On a walk-behind concrete screed, this cross member ties the front ends of the two upper chassis rails together and holds the top of two upright plates that carry the machine's arm. The rails are 30 mm square steel tube, with their inner faces 318 mm either side of the machine's middle plane, and the member's front face lies flush with their ends. The plates are 3 mm thick, stand with their centres 19.5 mm either side of the middle plane, and meet that front face. When the arm's actuator stalls, the two together pull it forward with 4.3 kN. It lives outdoors among rain and splashed concrete, and we need 200 a year.

The pull lands almost at mid span, so bending settles the section. Taken as simply supported, each half carries 2.15 kN x 298.5 mm = 642 N m.

A 30 mm square tube matches the rails, so it can be welded to them all round. With a 3 mm wall its section modulus is about 2,500 mm³, which gives 257 MPa. That is too much for S235 but fits S355. A 2 mm wall would reach about 350 MPa, right at yield.

The tube is sawn square to 636 mm, the gap between the rails. They close both its ends, so one wall has a 4 mm vent hole, 159 mm from an end, to let hot air out during welding. It is powder coated with the finished frame.

The model, in FreeCAD:

```python
"""Front beam. Holds the top of the two upright plates that carry the arm.

z runs along the tube from its right end, 318 mm from the machine's middle plane; +x, the wall with the vent hole, faces down.
"""

import FreeCAD as App
import Part
from FreeCAD import Vector

TUBE = 30
TUBE_R = 4
BEAM_WALL = 3
VENT_D = 4
FRAME_Y = 333
FRAME_IN = FRAME_Y - TUBE / 2
size = TUBE
length = 2 * FRAME_IN
holes = [(FRAME_IN / 2, VENT_D)]
wall = BEAM_WALL


def rounded_bar(side, radius):
    bar = Part.makeBox(side, side, length, Vector(-side / 2, -side / 2, 0))
    corners = [e for e in bar.Edges if abs(e.CenterOfMass.z - length / 2) < 0.01]
    return bar.makeFillet(radius, corners)


tube = rounded_bar(size, TUBE_R).cut(rounded_bar(size - 2 * wall, TUBE_R - wall))
for z, d in holes:
    tube = tube.cut(Part.makeCylinder(d / 2, size, Vector(0, 0, z), Vector(1, 0, 0)))

result = tube
Part.show(result)
```
